At the lower end of a nutrunner's sliding spindle, this part drives the socket. Heights count from the spindle's lower end face, positive upward into the spindle.

- Spindle: 17 mm bore, with a 5 mm hardened cross pin pressed through at +8.
- Socket: 12.7 mm square drive to ISO 1174, held by a 3 mm cross pin that lies 8 mm below the socket's upper face.
- The spindle slides up by 25 mm. The end of the drive shaft inside it stands at +47 when the spindle is down. This part has to stop the stroke against it.
- Torque: pulses of 45 N m, in both directions, many thousands of times.
- The socket's push must go straight into the spindle's end face, not into the pin.
- A worn part must be exchangeable without a new spindle.
- 2,000 are needed a year.

The square wears first, so it is a piece of its own that a cross pin holds in the spindle. The shank, 16.88 mm thick, has 0.06 mm a side in the bore. It is 22 mm long, so its end meets the drive shaft after 47 − 22 = 25 mm of stroke.

A 19 mm collar, 3 mm thick, stands between spindle and socket and takes the push. Below it the square is 16 mm long and 12.64 mm across, with its corners left round at 16.6 mm. The socket's pin hole, 3.1 mm, lies 8 mm below the collar. The 5.1 mm hole in the shank lets the spindle's pin slide through.

In the square, 45 N m gives 45,000 / (0.208 × 12.64³) = 107 MPa of shear. At the edge of a cross hole the stress can reach about four times that, some 430 MPa. So the part is 42CrMo4, turned from bar, milled, drilled and then hardened, which also slows the wear of the corners.

The model, in CadQuery:

```python
"""Anvil. The spindle's lower end face, from which the brief counts heights, lies at z = -212 here; z also points up."""

import cadquery as cq

SPINDLE_R = 12
SPINDLE_Z = (-212, -112)
SPINDLE_BORE = 8.5
SPINDLE_PIN_Z = -204
ANVIL_PLAY = 0.12
ANVIL_TOP = -190
SQUARE = 12.7
DRIVE_Z = (-231, -215)
DRIVE_PIN_Z = -223


def cross_hole(d, z):
    """A pin hole's cutter, along X right through the spindle's diameter."""
    return cq.Workplane("YZ").center(0, z).circle(d / 2).extrude(SPINDLE_R, both=True)


anvil = (
    cq.Workplane("XZ")
    .polyline([
        (0, DRIVE_Z[0]),
        (8.3, DRIVE_Z[0]),
        (8.3, DRIVE_Z[1]),
        (9.5, DRIVE_Z[1]),
        (9.5, SPINDLE_Z[0]),
        (SPINDLE_BORE - ANVIL_PLAY / 2, SPINDLE_Z[0]),
        (SPINDLE_BORE - ANVIL_PLAY / 2, ANVIL_TOP),
        (0, ANVIL_TOP),
    ])
    .close()
    .revolve(360, (0, 0), (0, 1))
    .faces("<Z").edges().chamfer(1.5)
    .faces(">Z").edges().chamfer(0.6)
)

square_flats = (
    cq.Workplane("XY", origin=(0, 0, DRIVE_Z[0]))
    .rect(20, 20)
    .rect(SQUARE - 2 * 0.03, SQUARE - 2 * 0.03)
    .extrude(DRIVE_Z[1] - DRIVE_Z[0])
)

result = (
    anvil
    .cut(square_flats)
    .cut(cross_hole(5.1, SPINDLE_PIN_Z))
    .cut(cross_hole(3.1, DRIVE_PIN_Z))
)
```
